Two battery packs ride in a well in the top of a drone's plastic spray tank. They need a firm, flat base that keeps them out of any water in the well.

The well's floor is 202 by 144 mm with 10 mm corners, and a 5 mm radius runs round its foot. A gutter 18 mm wide, level with the floor, drains it to the rear. Four M4 threaded inserts stand 1.5 mm above the floor, at ±80 mm lengthwise and ±54 mm across from its centre. The packs lie side by side, 194 by 136 mm together, and weigh 6.1 kg. They rest on two foam strips, 20 by 92 mm, centred 80 mm either side of the middle. A webbing strap, drawn tight by hand, holds them down. Nothing hard may touch their undersides.

Landings reach 2 g. Rain and spray get in. The base should be light and must not conduct. 300 a year.

A flat plate is enough. Phenolic laminate does not conduct, stands water and is stiff for its weight. A router cuts it without a tool of its own.

At 2 g the packs press with 6.1 × 2 × 9.81 = 120 N. Each foam strip lies between two inserts 108 mm apart, so each end of the plate is a beam, 27 mm wide, that bears 60 N over 92 mm. The moment is 30 × (54 − 23) = 930 N mm and the stress 930 / (27 × 3² / 6) = 23 MPa. The laminate stands about 100 MPa in bending, so 3 mm of thickness will do. Even if the screws did nothing to stiffen it, an end would sag 2.6 mm at a modulus of 7 GPa, but the well's floor lies 1.5 mm below and stops it. At rest the packs' weight alone bends it 1.3 mm and the strap's pull adds to that, so the middle of an end may rest on the floor. That does no harm: the floor then bears what the strap adds, and water still runs past on both sides. The ends stay solid under the strips.

Between them, six windows of 38 by 48 mm save weight and let water fall to the floor. The ribs left are 8 to 10 mm wide. At 184 by 126 mm the plate stands 9 mm inside the well's walls and clears the radius at their foot. It rests on the inserts, 1.5 mm above the floor, so water can run away beneath it. The screw holes are countersunk, so no head stands up toward the packs.

CAD program (build123d, mm):

```python
"""Battery tray."""

from build123d import *

CLEAR = {3: 3.4, 4: 4.5, 5: 5.5, 6: 6.6}
SINK_D = 9  # countersink of an ISO 10642 M4 screw
WELL_X = 15
TRAY_SIZE, TRAY_T, TRAY_SCREWS = (184, 126), 3, [(WELL_X + x, y) for x in (-80, 80) for y in (-54, 54)]

with BuildPart() as tray:
    with BuildSketch():
        RectangleRounded(*TRAY_SIZE, 10)
        with GridLocations(46, 58, 3, 2):
            RectangleRounded(38, 48, 8, mode=Mode.SUBTRACT)
    extrude(amount=TRAY_T)
    with Locations(*[(x - WELL_X, y, TRAY_T) for x, y in TRAY_SCREWS]):
        CounterSinkHole(CLEAR[4] / 2, SINK_D / 2, counter_sink_angle=90)

result = tray.part
```
